The roof of an L-shaped machine tower stops short of the work bay, and a strip must close the gap over the bay's rear wall. Take the wall's outer face and the roof's upper face as datums. The roof is 2 mm sheet, and its edge lies 71 mm behind the wall's face. The strip's lower edge must hang in the plane of the wall's face, 118 mm below the roof's top. At the left a 2 mm gable on the roof closes the end. At the right, 512 mm from the machine's left side, the strip meets its counterpart over the other wall at an inner corner of 90°. It carries no load, but it is seen from the operator's place, and roof and strips are painted as one. 40 are made each year.

Since roof and strips are painted together, this piece can be welded on and needs no screws. It is 2 mm DC01, cut by laser and folded twice.

From below, the section is an upright band 43 mm high, then a slope that rises 73 mm while it runs back 69 mm, then a flat flange. The flange slips 25 mm under the roof sheet, which gives the weld a lap and hides the cut edge.

At the inner corner the slope is mitred: its lower edge ends at the corner, and its upper edge runs 69 mm further, to 2.2 mm short of where the two roof edges meet. The strip stops 0.2 mm short of the corner. The mitre starts at the lower fold itself, so once the other strip's does too, the seam between the two strips is 0.3 mm wide all the way up the slope, and at most 0.6 mm in the fold's bend. If both mitres started 2 mm higher, the seam would be 2.2 mm wide at its foot, and a gap wider than the sheet is thick is hard to weld cleanly. The designer of the other strip is therefore asked to start its mitre at the fold too: 2 mm higher on that strip alone would still leave 1.3 mm. A hole 2.2 mm square stays open at the roof's corner. Seam and hole must then be welded shut and dressed flush before painting. The strip starts 2 mm in from the machine's side, behind the gable, and a small notch in the flange there clears the roof's own bend.

CAD program (CadQuery, mm):

```python
"""Tailstock fascia."""

import math
import cadquery as cq

HEIGHT = 2134
BAY_X = 512
CAP_Z = 2016
BEVEL_Z, BEVEL = 2059, 71
SHEET = 2
LIP = 25


def block(xs, ys, zs):
    return (
        cq.Workplane("XY")
        .box(xs[1] - xs[0], ys[1] - ys[0], zs[1] - zs[0], centered=False)
        .translate((xs[0], ys[0], zs[0]))
    )


def fascia(length):
    """The cap's bevelled face over one wall of the bay, mitred at the inner corner."""
    run, knee, end = BEVEL - SHEET, BEVEL_Z - HEIGHT, length - 0.2
    rise = -SHEET - knee
    bend = math.atan2(rise, run)

    # the outer face and the back of the sheet, as (y, z)
    face = [(BEVEL + LIP, -SHEET), (run, -SHEET), (0, knee), (0, CAP_Z - HEIGHT)]
    back = [
        (BEVEL + LIP, -2 * SHEET),
        (run + SHEET * math.tan(bend / 2), -2 * SHEET),
        (SHEET, knee - SHEET * math.tan((math.pi / 2 - bend) / 2)),
        (SHEET, CAP_Z - HEIGHT),
    ]
    body = (
        cq.Workplane("YZ", origin=(SHEET, 0, 0))
        .polyline(face + back[::-1])
        .close()
        .extrude(end + run - SHEET)
    )

    # inside radius of one thickness at each bend
    middle = (SHEET + end + run) / 2
    for corners, radius in ((back[1:3], SHEET), (face[1:3], 2 * SHEET)):
        for y, z in corners:
            body = (
                body.edges("|X")
                .edges(cq.selectors.NearestToPointSelector((middle, y, z)))
                .fillet(radius)
            )

    body = body.cut(block((end, end + run), (-1, 6), (CAP_Z - HEIGHT, knee - SHEET)))  # ends below the fold
    body = body.cut(block((0, 4.5), (BEVEL - 0.5, BEVEL + LIP), (-5, 0)))  # clears the roof's bend

    # mitre from the lower fold, square to the bevel
    bevel = cq.Plane(origin=(0, 0, knee), xDir=(1, 0, 0), normal=(0, -rise, run))
    mitre = (
        cq.Workplane(bevel)
        .workplane(offset=-4)
        .polyline([(end, -2), (end, 0), (end + run, math.hypot(run, rise)), (end + run, -2)])
        .close()
        .extrude(5)
    )
    return body.cut(mitre)


result = fascia(BAY_X)
```
